- Covers the left half of a robot's fixed foot and ankle; a mirrored piece covers the right.
- Datum: x left from the centre, y back from the ankle axis, z from the floor. The axis is at z 330.
- Foot plate: z 234 to 244, side edge at x 185, rear edge at y 159. M3 threads in its edge at z 239: rear at x 60 and 140, side at y 95 and -225. One in its top at x 136, y -234.
- Ankle cheek: x 61 to 76, up to z 380.
- Shin: 59 mm half width, 64 mm radius, swings forward 90°.
- Thigh: hinged 250 mm up the shin, where it reaches x 107. With the shin down, its knee end sinks to z 266 at y -250; folded back, its hip end sinks to z 388 at y -35.
- On the mirrored side a 12 mm loom climbs at x 87.
- The side stays open below z 252 from y -202 to 70, for a collar.
- Indoors; knocks from shoes. 100 a year.

The cover must wrap plate and cheek and leave the shin its swing. It is moulded in ABS, 3 mm thick, and painted. Its walls lean 0.6° for the mould, and openings where cavity and core meet lean 3°, so the steel faces don't scrape.

- The inner edge starts at x 61, 2 mm beside the shin, and opens to 124 at the toe; at y -250 that leaves 9 mm beside the thigh. The heel's front leans back from y 70 and passes about 10 mm behind the upright shin.
- Beside the ankle the outside lies near x 106 and rises to z 394. That leaves about 10 mm between the loom and the inside of the mirrored piece. Forward of the ankle the top falls away, to z 371 at y -35, and the folded thigh passes 3 mm over its rounded edge.
- The opening for the cheek is 0.5 mm larger than the cheek.
- Four holes in the rim meet the threads in the plate's edge. They lie across the mould's draw, so they are drilled after moulding. Far forward, a 10 mm boss stands on the plate, and a screw in a 6.4 mm well holds the toe down.

The part in OpenSCAD (millimetres):

```openscad
// Foot cover left.

$fn = 96;

ANKLE_Z = 330;
WALL = 3;  // of covers
MOULD_DRAFT = 0.6;  // of moulded covers
LEAN = tan(MOULD_DRAFT);
SHUT_OFF_ANGLE = 3;  // of the edges at which cavity and core shut on each other
SHUT_OFF = tan(SHUT_OFF_ANGLE);
SEAM = 0.4;  // between two covers
FAR = 600;  // reaches past any piece
M3_CLEAR = 3.4;
BOSS = 10;

FOOT_Z = 234;
CHEEK_X = 61;
CHEEK_T = 15;
FOOT_PLATE_T = 10;
FOOT_TOP = FOOT_Z + FOOT_PLATE_T;
FOOT_X = 188;
FRONT = -290;
BACK = 162;
RIM_Z = 264;
NOTCH = [-202, 70];
NOTCH_Z = 252;
TOE_X = 124;
HEEL_Y = 70;
CHEEK_TOP = 394;
BACK_SCREWS = [60, 140];  // x, in the rim
SIDE_SCREWS = [95, -225];  // y, in the rim
TOE_SCREW = [136, -234];  // its head shows on top of each toe
TOE_SEAT = 262.5;

function unit(v) = v / norm(v);
function xy(p) = [p[0], p[1]];

// The points of one corner; here is [x, y] or [x, y, corner radius].
function corner(before, here, after) =
    let (p = xy(here), r = len(here) < 3 ? 0 : here[2])
    r == 0 ? [p] :
    let (
        a = unit(xy(before) - p),
        b = unit(xy(after) - p),
        half = acos(a * b) / 2,
        centre = p + unit(a + b) * r / sin(half),
        s = p + a * r / tan(half) - centre,
        turn = sign(cross(b, a)) * (180 - 2 * half),
        steps = $fn / 4
    )
    [for (k = [0:steps]) let (t = turn * k / steps)
        centre + [s[0] * cos(t) - s[1] * sin(t), s[0] * sin(t) + s[1] * cos(t)]];

// An outline from corners [x, y] or [x, y, corner radius].
function outline(points) =
    let (n = len(points))
    [for (i = [0:n - 1]) each corner(points[(i + n - 1) % n], points[i], points[(i + 1) % n])];

// A whole outline from its half on +x.
function mirrored(half) =
    [each half, for (i = [len(half) - 1:-1:0]) [-half[i][0], half[i][1], half[i][2]]];

// Pulls a profile of y and z along x.
module prism_x(start, end) {
    translate([start, 0, 0]) rotate([90, 0, 90]) linear_extrude(end - start) children();
}

// Pulls a profile of x and z along y.
module prism_y(start, end) {
    translate([0, end, 0]) rotate([90, 0, 0]) linear_extrude(end - start) children();
}

module block(x0, x1, y0, y1, z0, z1) {
    translate([x0, y0, z0]) cube([x1 - x0, y1 - y0, z1 - z0]);
}

// Joins two counterclockwise outlines with equally many points.
module loft(low, high, length) {
    n = len(low);
    polyhedron(
        points = [for (p = low) [p[0], p[1], 0], for (p = high) [p[0], p[1], length]],
        faces = [
            [for (i = [0:n - 1]) i],
            [for (i = [n - 1:-1:0]) n + i],
            for (i = [0:n - 1]) let (j = (i + 1) % n) each [[i, n + i, n + j], [i, n + j, j]]
        ]
    );
}

// With draft; d is at its tip.
module boss(d, length) {
    cylinder(h = length, r1 = d / 2, r2 = d / 2 + length * LEAN);
}

// The foot's plan at a height above the floor of its draft; the heel's front leans back behind the shin.
function plan(inset, height) =
    let (
        i = inset - 20 * LEAN,
        d = height * LEAN,
        shift = d * tan(atan2(TOE_X - CHEEK_X, -110 - (FRONT + 20)) / 2),
        heel = HEEL_Y + inset + (height - 20) * SHUT_OFF
    )
    outline([
        [-9, BACK + 5],
        [-9, heel],
        [CHEEK_X + i + d, heel, 5 + i],
        [CHEEK_X + i + d, -110 + shift, 200 - i - d],
        [TOE_X + i + d, FRONT + 20 + shift],
        [TOE_X + i + d, FRONT - 5],
        [FOOT_X + 5, FRONT - 5],
        [FOOT_X + 5, BACK + 5]
    ]);

function rim(inset, height) =
    let (i = inset + (height - 20) * LEAN)
    outline([
        [-12, FRONT + i],
        [FOOT_X - i, FRONT + i, 30 - i],
        [FOOT_X - i, BACK - i, 25 - i],
        [-12, BACK - i]
    ]);

// The left half of the foot, where its side view, its front view and its plan meet.
// It is moulded from above, and fits the plate at the plate's top.
module foot_body(i) {
    low = FOOT_Z - i;
    intersection() {
        prism_x(-20, FAR) polygon(outline([
            [FRONT + i - 1, low],
            [BACK - i + 1, low],
            [BACK - i + 1, RIM_Z - i - 8],
            [BACK - i - 4, RIM_Z - i, 6 - i],
            [132 - i, RIM_Z + 1 - i, 18 + i],
            [112 - i, CHEEK_TOP - i, 14 - i],
            [-5 + i / 3, CHEEK_TOP - i, 50 - i],
            [-172 + i / 3, RIM_Z + 4 - i, 130 + i],
            [FRONT + i + 4, RIM_Z + 1 - i, 6 - i],
            [FRONT + i - 1, RIM_Z - i - 7]
        ]));
        prism_y(-FAR, FAR) polygon(outline([
            [-10, low - 1],
            [FAR, low - 1],
            [FAR, RIM_Z - 9 - i],
            [107 - i, RIM_Z + 2 - i, 42 + i],
            [100 - i, FAR],
            [-10, FAR]
        ]));
        translate([0, 0, FOOT_TOP - 20]) loft(plan(i, 0), plan(i, 200), 200);
        translate([0, 0, FOOT_TOP - 20]) loft(rim(i, 0), rim(i, 200), 200);
    }
}

module foot_cover_holes() {
    z = FOOT_Z + FOOT_PLATE_T / 2;
    for (x = BACK_SCREWS)
        translate([x, BACK + 0.7, z]) rotate([90, 0, 0]) cylinder(h = WALL + 1, d = M3_CLEAR);
    for (y = SIDE_SCREWS)
        translate([FOOT_X + 0.7, y, z]) rotate([0, -90, 0]) cylinder(h = WALL + 1, d = M3_CLEAR);
}

module toe_hole() {
    translate([TOE_SCREW[0], TOE_SCREW[1], TOE_SEAT]) boss(6.4, 20);
    translate([TOE_SCREW[0], TOE_SCREW[1], TOE_SEAT + 1]) rotate([180, 0, 0]) boss(M3_CLEAR, 21);
}

module foot_notch() {
    flare = (NOTCH_Z - FOOT_Z + 1) * SHUT_OFF;
    prism_x(FOOT_X - 20, FAR) polygon([
        [NOTCH[0] - flare, FOOT_Z - 1],
        [NOTCH[1] + flare, FOOT_Z - 1],
        [NOTCH[1], NOTCH_Z],
        [NOTCH[0], NOTCH_Z]
    ]);
}

// The foot plate's room, from the front back to end.
module between_toes(end) {
    prism_y(-FAR, end) polygon([
        [-FAR, FOOT_Z - 1],
        [TOE_X + 0.1 + (FOOT_PLATE_T + 1) * SHUT_OFF, FOOT_Z - 1],
        [TOE_X + 0.1, FOOT_TOP],
        [-FAR, FOOT_TOP]
    ]);
}

// The opening for the ankle's cheek, whose sides lean.
module ankle_opening(more = 0.5) {
    foot = FOOT_TOP - ANKLE_Z;
    low = FOOT_Z - ANKLE_Z;
    r = 50 + more;
    prism_x(0, CHEEK_X + CHEEK_T) translate([0, ANKLE_Z]) polygon(outline(mirrored([
        [66 + more + (foot + 24 - low) * SHUT_OFF, low, 0],
        [66 + more, foot + 24, 20],
        [r - (foot + 56) * SHUT_OFF, foot + 56, 20],
        [r - r * SHUT_OFF, r, r - 0.5 - r * SHUT_OFF]
    ])));
}

module room() {
    difference() {
        foot_body(WALL);
        translate([TOE_SCREW[0], TOE_SCREW[1], FOOT_TOP]) boss(BOSS, 30);
    }
}

difference() {
    intersection() {
        foot_body(0);
        block(SEAM / 2, FAR, -FAR, FAR, 0, FAR);
    }
    room();
    toe_hole();
    between_toes(FRONT + WALL + 1);
    block(-FAR, FOOT_X - 40, FRONT + WALL + 0.1, BACK - WALL - 1, 0, FOOT_TOP);
    foot_notch();
    ankle_opening();
    foot_cover_holes();
}
```
